A snow rover carries a radio mast behind its tail, held by two clamps, one above the other. The lower clamp needs a cross member between the two rear posts of the frame.

Requirements, measured from the middle of the member:
- The posts are 30 mm square aluminium tube, and their inner faces stand at 160 mm to each side.
- The clamp's foot is 94 mm wide and 15 mm high. It sits against the rear face, which must be flush with the posts.
- Two M6 screws hold the clamp, 37 mm to each side, at mid-height. They go in from the rear, and nothing can be reached behind them.
- Wind and jolts on the mast push or pull with up to 300 N, fore and aft.
- Outdoors to -40 °C, with meltwater. Three a year.

Stress hardly matters here. With 150 N at each screw and 123 mm from screw to post, the bending moment is 18 Nm, or 7 MPa in a 30 × 30 × 3 mm tube. I choose that section because it lies flush with the posts and welds to them without packing. The material is 6061-T6, like its neighbours, and the piece is sawn to 320 mm.

The screws need threads in a wall that can't be reached from behind. A 3 mm wall would hold only three turns of M6, so the rear face has two 9 mm holes for blind rivet nuts. Each has a light countersink, so that the nut's head lies flush and the clamp seats on the tube.

A 4 mm hole in the middle of the underside vents the tube during welding and drains it afterwards.

The model, in CadQuery:

```python
"""Mast tie."""

import cadquery as cq

TUBE, TUBE_WALL = 30, 3
SPINE_X = 190
TIE_L = 2 * (SPINE_X - TUBE)
VENT_D = 4
CLAMP_BOLT_X = 37
RIVET_NUT = {5: (7, 12), 6: (9, 15)}  # hole and length of a small-head blind rivet nut
LEAD_IN = 0.5


def square_bar(length, size=TUBE, wall=TUBE_WALL):
    """Square tube along x, about its middle."""
    return (
        cq.Workplane("YZ", origin=(-length / 2, 0, 0))
        .rect(size, size)
        .rect(size - 2 * wall, size - 2 * wall)
        .extrude(length)
    )


tie = square_bar(TIE_L)
tie = tie.faces("<Z").workplane(centerOption="CenterOfMass").hole(VENT_D, TUBE / 2)

# Lightly countersunk, so that the nuts lie flush.
nut_d = RIVET_NUT[6][0]
tie = (
    tie.faces(">Y")
    .workplane(centerOption="CenterOfMass")
    .pushPoints([(-CLAMP_BOLT_X, 0), (CLAMP_BOLT_X, 0)])
    .cskHole(nut_d, nut_d + 2 * LEAD_IN, 90, TUBE / 2)
)

result = tie
```
